- Left half of a prosthetic fingertip; a right half closes against it on the finger's middle plane.
- Datum: the joint axis. The fingertip's own line leans 19.5° toward the palm, and the tip ends 47.5 mm along it.
- Between the halves sits a metal yoke that carries all pivots: 8.3 mm wide, 10 mm across its ears at the joint, 4.4 mm radius round the axis, with a tang reaching 18 mm along the fingertip.
- A soft pad covers the gripping side from about 27 mm to the tip and must not peel off.
- The cheeks of the next segment turn beside the joint, from 5.4 to 6.9 mm off the middle plane.
- A return spring's short leg lies behind the yoke.
- Load: 17 N at the pad, 38 mm from the axis; up to 57 N if the finger is wrenched open.
- Sweat and wiping; 750 a year.

In one piece, a finger-shaped shell with a socket, a dovetail and a spring slot inside would need a costly mould with several cores. Each half alone would draw from a plain two-part mould, but its solid nylon, over 6 mm thick beyond the tang, would sink as it cools. At 750 a year I print it in PA12 powder and paint it black. The split down the middle opens every inner feature to the fitter.

The worst load at the pad, 57 N x 38 mm = 2.2 N m, must reach the yoke without loading a pivot in nylon. The socket therefore follows the yoke's whole outline with 0.1 mm for glue and holds the tang over its full length. It is 4.25 mm deep in this half: at 4.15 mm, just half the yoke's width, glue would have no room at the yoke's flanks and a shallow print would keep the halves apart. I ask the right half's designer for the same 4.25 mm.

The pad's root is a dovetail 5 mm wide, trapped as the halves close. Two 1.6 mm thread-forming screws clamp them, one near the tip and one behind the pad. This half has the 1.7 mm clearance holes and 3.2 mm seats, so the heads sink below the skin. Beside the joint the nylon is cut back to clear the turning cheeks. A crease crosses the back.

CAD program (CadQuery, mm):

```python
"""Outer phalanx left."""

import math
import cadquery as cq

TIP_PIN = (5.3, 4.9)  # cross link on the outer phalanx
CHEEK_R = 4.2
GLUE_GAP = 0.1
YOKE_WIDE = 8.3
YOKE_EARS = 10
YOKE_HUB = 4.4
YOKE_BOSS = 3.1
YOKE_TANG, YOKE_EAR = (16.6, -2.2, 1.4), (5.6, -0.4, 2.6)  # along, toward the pad, radius: the tang is bonded between the nylon halves
COIL_R = 3.15
COIL_LEGS = (14, 4.5)
TIP_LEAN = 19.5
TIP_LENGTH = 47.5
TIP_HOOD = 0.9
TIP_END = [(26, -10.2, 3.7, 6.3), (31, -7.6, 4.9, 6.1), (36, -6.3, 5.2, 5.9), (42, -5, 4.9, 5.6)]
TIP_ROOT = [(-4, -5.5, 1, 5.5), (2, -8.4, 3, 6.6), (8, -9.4, 2.6, 7), (13, -10.1, 2.5, 7), (18, -10.8, 3.1, 6.8), (22, -11.1, 2.6, 6.6)]
TIP_CREASE = (27.5, -10.3, 1.3)  # across the back of the end joint: along, back, radius
PAD_LINE = [(26.5, 9), (27.2, 3), (29.5, 0, 2.5), (50, 0.7), (50, 9)]
PAD_KEY, PAD_KEY_WIDE = [(33, 1), (31.5, -2.6), (40.5, -2.2), (39, 1)], 5  # dovetail between the halves
TIP_SCREWS, TIP_SCREW_SEAT = [(43.4, -1.8), (27, -6.3)], 1.7


def turned(p, angle):
    """(u, v) after flexing by the angle."""
    c, s = math.cos(math.radians(angle)), math.sin(math.radians(angle))
    return p[0] * c + p[1] * s, p[1] * c - p[0] * s


def polar(r, angle, centre=(0, 0)):
    return centre[0] + r * math.cos(math.radians(angle)), centre[1] + r * math.sin(math.radians(angle))


def across(x):
    """The side plane at x; it extrudes toward -x."""
    return cq.Workplane(cq.Plane(origin=(x, 0, 0), xDir=(0, -1, 0), normal=(-1, 0, 0)))


def wrap(sketch, *circles):
    """The outline of a band laid anticlockwise round circles (x, y, r); it passes inside those with a negative radius."""
    normals = [
        math.degrees(math.atan2(b[1] - a[1], b[0] - a[0]) - math.acos((a[2] - b[2]) / math.dist(a[:2], b[:2])))
        for a, b in zip(circles, circles[1:] + circles[:1])
    ]
    for k, (x, y, r) in enumerate(circles):
        sweep_angle = (normals[k] - normals[k - 1]) % 360 - 360 * (r < 0)
        start, middle, end = [polar(r, normals[k - 1] + sweep_angle * t, (x, y)) for t in (0, 0.5, 1)]
        sketch = sketch.lineTo(*start) if k else sketch.moveTo(*start)
        if r:
            sketch = sketch.threePointArc(middle, end)
    return sketch.close()


def between(rows, at):
    """The row at a place between the given ones, on smooth curves that never overshoot."""
    k = max([0] + [i for i, row in enumerate(rows[:-1]) if row[0] <= at])
    h = rows[k + 1][0] - rows[k][0]
    t, out = (at - rows[k][0]) / h, []
    for c in range(1, len(rows[0])):
        rates = [(rows[i + 1][c] - rows[i][c]) / (rows[i + 1][0] - rows[i][0]) for i in (max(k - 1, 0), k, min(k + 1, len(rows) - 2))]
        p, q = (2 * a * b / (a + b) if a * b > 0 else 0 for a, b in zip(rates, rates[1:]))
        out.append((1 + 2 * t) * (1 - t) ** 2 * rows[k][c] + t * (1 - t) ** 2 * h * p + t * t * (3 - 2 * t) * rows[k + 1][c] + t * t * (t - 1) * h * q)
    return out


def oval(angle, fullness):
    """A point of the unit superellipse."""
    c, s = polar(1, angle)
    r = (abs(c) ** fullness + abs(s) ** fullness) ** (-1 / fullness)
    return r * c, r * s


def skin(rings):
    """A smooth solid through rings of points."""
    wires = []
    for ring in rings:
        edge = cq.Edge.makeSpline([cq.Vector(*p) for p in ring], periodic=True, parameters=[float(i) for i in range(len(ring) + 1)])
        wires.append(cq.Wire.assembleEdges([edge]))
    return cq.Workplane(obj=cq.Solid.makeLoft(wires))


def digit(rows, tip, fullness=2.6):
    """A finger-like body through rows (v, back, front, half width), domed from the last row to the tip."""
    first, last = rows[0][0], rows[-1][0]
    count = round((last - first) / 2)
    stations = [(first + (last - first) * k / count, 1) for k in range(count + 1)]
    stations += [(last + (tip - last) * math.sin(math.radians(a)), math.cos(math.radians(a))) for a in (17, 34, 51, 68, 84)]
    rings = []
    for v, size in stations:
        back, front, half = between(rows, min(v, last))
        centre, depth = (back + front) / 2, (front - back) / 2
        points = [oval(a, 2 + (fullness - 2) * size) for a in range(-45, 315, 18)]
        rings.append([(c * half * size, -centre - s * size * depth, v) for c, s in points])
    return skin(rings)


def along_tip(points):
    """Points (along, toward the pad) of the outer phalanx as (u, v)."""
    return [(*turned((p[1], p[0]), TIP_LEAN), *p[2:]) for p in points]


def yoke_outline(sketch, grow=0):
    end, mid, r = YOKE_TANG
    tang = along_tip([(end - 5, 2.4, grow - 2.1), (end, mid, r + grow), (4.2, mid - r - 2.1, grow - 2.1)])
    return wrap(sketch, (0, 0, YOKE_HUB + grow), (*TIP_PIN, YOKE_BOSS + grow), *tang)


def ear_outline(sketch, grow=0):
    return wrap(sketch, (0, 0, YOKE_HUB + grow), *along_tip([(*YOKE_EAR[:2], YOKE_EAR[2] + grow)]))


lug, leg = YOKE_WIDE / 2, -COIL_R

phalanx = digit(TIP_ROOT + TIP_END, TIP_LENGTH).rotate((0, 0, 0), (1, 0, 0), TIP_LEAN)

# room for the cheeks
phalanx = phalanx.cut(wrap(across(-lug), (0, 0, CHEEK_R + 1), (-8.5, -9, 0), (14, -9, 0), (14, 13, 0), (5, 6, 3.2)).extrude(6))
phalanx = phalanx.cut(cq.Workplane("XY", origin=(0, 0, TIP_HOOD)).rect(18, 24).extrude(-9 - TIP_HOOD))

crease_u, crease_v, crease_r = along_tip([TIP_CREASE])[0]
phalanx = phalanx.cut(across(20).moveTo(crease_u, crease_v).circle(crease_r).extrude(40))

# socket for the yoke, and room for the return spring's leg
socket, ears = lug + GLUE_GAP, YOKE_EARS / 2 + GLUE_GAP
phalanx = phalanx.cut(yoke_outline(across(socket), GLUE_GAP).extrude(2 * socket))
phalanx = phalanx.cut(ear_outline(across(ears), GLUE_GAP).extrude(2 * ears))
phalanx = phalanx.cut(
    across(lug)
    .polyline([(0, 0), (0, COIL_LEGS[1] + 1), (leg - 0.05, COIL_LEGS[1] + 1), (leg - 0.5, 0)])
    .close()
    .extrude(2 * lug)
)

pad_line = along_tip(PAD_LINE)
pad_u, pad_v, pad_r = pad_line[2]
pad = (
    across(9)
    .polyline([p[:2] for p in pad_line])
    .close()
    .extrude(18)
    .edges(cq.selectors.NearestToPointSelector((0, -pad_u, pad_v)))
    .fillet(pad_r)
)
phalanx = phalanx.cut(pad)
phalanx = phalanx.cut(across(PAD_KEY_WIDE / 2).polyline(along_tip(PAD_KEY)).close().extrude(PAD_KEY_WIDE))

half = phalanx.intersect(cq.Workplane("XY").box(12, 60, 70, centered=False).translate((-12, -40, -10)))

# for thread-forming screws 1.6 across two halves: seats for the heads in this half
screws = along_tip(TIP_SCREWS)
half = half.cut(across(20).pushPoints(screws).circle(1.7 / 2).extrude(40))
half = half.cut(across(-TIP_SCREW_SEAT).pushPoints(screws).circle(3.2 / 2).extrude(12 - TIP_SCREW_SEAT))

result = half
```
